Owners hold this half of a toy's remote control under their thumb. Sizes are from the centre of the remote's underside, z up. The lower half ends at z = 7.2 mm in a round-ended outline of 78 x 41 mm, with a lip 75.9 x 38.9 mm and 1.2 mm high. A rubber keypad's web lies up to z = 12.5 mm. Its keys rise to z = 16 mm: 8.4 x 19.8 mm at (-17.8, 0), 19.8 x 8.4 at (17.2, -3.1), 7.2 x 4.6 at (17.2, 6.3), and a round one of 8.4 at (-2.9, 0). The circuit board's top is at z = 9 mm, with 4.4 mm holes at x = ±31 mm, through which 2 mm screws come from below. The lower half carries the board at z = 8 mm, and under each hole it has a 4.3 mm socket for a screw boss, with its floor at z = 6.6 mm. It gets dropped on hard floors. 200,000 a year.

A shell that is gripped, dropped and screwed together suits ABS, injection moulded with a 2 mm wall. The top face is at z = 14.5, so the keys stand 1.5 mm proud. The upper edge is rounded by 6.5 mm for the hand.

Key openings are 0.2 mm larger than the keys on every side, so that the keys don't bind.

A step inside the rim takes the lower half's lip with 0.1 mm all round and keeps the two outlines flush.

Two 4 mm bosses pass through the board's holes and locate it. Small wings on each boss reach out to 3.4 mm from its centre and stop at z = 9, where they keep the board from lifting off the lower half in a drop. Key presses push it the other way, onto the lower half, which carries them. The bosses end at z = 6.6 with 1.5 mm pilot holes, drafted so that their core pins draw.

CAD program (build123d, mm):

```python
"""Remote top."""

import functools
import math
from build123d import *

least_draft = 0.6
rib = 1.0
gap = 0.1
pilot_d = 1.6
boss_d = 4
ramp_w, ramp_h = 0.7, 1.2       # lead-in of ribs and walls
lip_h = 1.2
switch_h = 2.5
board_t = 1.0
remote_l = 78
remote_w = 41
remote_h = 14.5
remote_r = 6.5
remote_split = 7.2
keys = [(-17.8, 0, 19.8, 8.4, 90), (17.2, -3.1, 19.8, 8.4, 0), (17.2, 6.3, 7.2, 4.6, 0)]   # x, y, length, width, angle
mode_x = -2.9
mode_d = 8.4
remote_wall, remote_seat = 2, 6.6
web_t = 0.7
key_play = 0.3
remote_screw_x = 31
remote_board_z = remote_h - remote_wall - web_t - key_play - switch_h - board_t
BASE = (Align.CENTER, Align.CENTER, Align.MIN)
CUT = Mode.SUBTRACT


def rod(root, tip, d, taper=0, mode=Mode.ADD):
    """A boss, pin or hole from root to tip; it is d across at the tip and widens toward the root."""
    way = Vector(tip) - Vector(root)
    with Locations(Plane(origin=root, z_dir=way)):
        if taper:
            Cone(d / 2 + way.length * math.tan(math.radians(taper)), d / 2, way.length, align=BASE, mode=mode)
        else:
            Cylinder(d / 2, way.length, align=BASE, mode=mode)


def post(x, y, root, tip, d, taper=least_draft, mode=Mode.ADD):
    rod((x, y, root), (x, y, tip), d, taper, mode)


def bore(x, y, mouth, end, d, lead=0.25, taper=0):
    """A hole along z with a lead-in at its mouth."""
    post(x, y, mouth, end, d, taper, CUT)
    post(x, y, mouth, mouth + math.copysign(lead, end - mouth), d, 45, CUT)


def wedge(x0, x1, y0, y1, root, tip, mode=Mode.ADD, ramp=None):
    """A drafted rib or slot along z, which has these sizes at its tip. ramp: "x" or "y" gives the side at x1 or y1 a lead-in."""
    grow = 2 * abs(tip - root) * math.tan(math.radians(least_draft))
    knee = tip - math.copysign(ramp_h, tip - root) * bool(ramp)
    levels = [(root, x1, y1, grow), (knee, x1, y1, 0)]
    if ramp:
        levels.append((tip, x1 - math.copysign(ramp_w, x1 - x0) * (ramp == "x"), y1 - math.copysign(ramp_w, y1 - y0) * (ramp == "y"), 0))
    faces = []
    for z, x, y, more in levels:
        with BuildSketch(Plane.XY.offset(z), mode=Mode.PRIVATE) as level:
            with Locations(((x0 + x) / 2, (y0 + y) / 2)):
                Rectangle(abs(x - x0) + more, abs(y - y0) + more)
        faces.append(level.sketch.face())
    loft(faces, ruled=True, mode=mode)


def slot(x, y, length, width, root, tip, angle=0, taper=0, mode=Mode.ADD):
    """A round-ended prism along z, which has these sizes at its root."""
    with BuildSketch(Plane.XY.offset(root)) as shape:
        with Locations((x, y)):
            SlotOverall(length, width, rotation=angle)
    extrude(shape.sketch, tip - root, taper=taper, mode=mode)


@functools.cache
def remote_body(depth=0):
    with BuildPart() as body:
        slot(0, 0, remote_l - 2 * depth, remote_w - 2 * depth, depth, remote_h - depth)
        fillet(body.edges().group_by(Axis.Z)[0] + body.edges().group_by(Axis.Z)[-1], remote_r - depth)
    return body.part


def key_prisms(grow, root, tip, taper, mode):
    for x, y, length, width, angle in keys:
        slot(x, y, length + 2 * grow, width + 2 * grow, root, tip, angle, taper, mode)
    post(mode_x, 0, root, tip, mode_d + 2 * grow, taper, mode)


ceiling = remote_h - remote_wall
with BuildPart() as top:
    add(remote_body())
    split(bisect_by=Plane.XY.offset(remote_split))
    add(remote_body(remote_wall), mode=CUT)
    slot(0, 0, remote_l - remote_wall + gap, remote_w - remote_wall + gap, remote_split, remote_split + lip_h + gap, mode=CUT)
    key_prisms(0.2, ceiling - 1, remote_h, 0, CUT)
    for x in (-remote_screw_x, remote_screw_x):  # bosses, with wings that bear on the board
        post(x, 0, ceiling + 0.3, remote_seat, boss_d)
        wedge(x - rib / 2, x + rib / 2, -3.4, 3.4, ceiling + 0.3, remote_board_z + board_t)
        bore(x, 0, remote_seat, ceiling, pilot_d - 0.1, taper=least_draft)

result = top.part
```
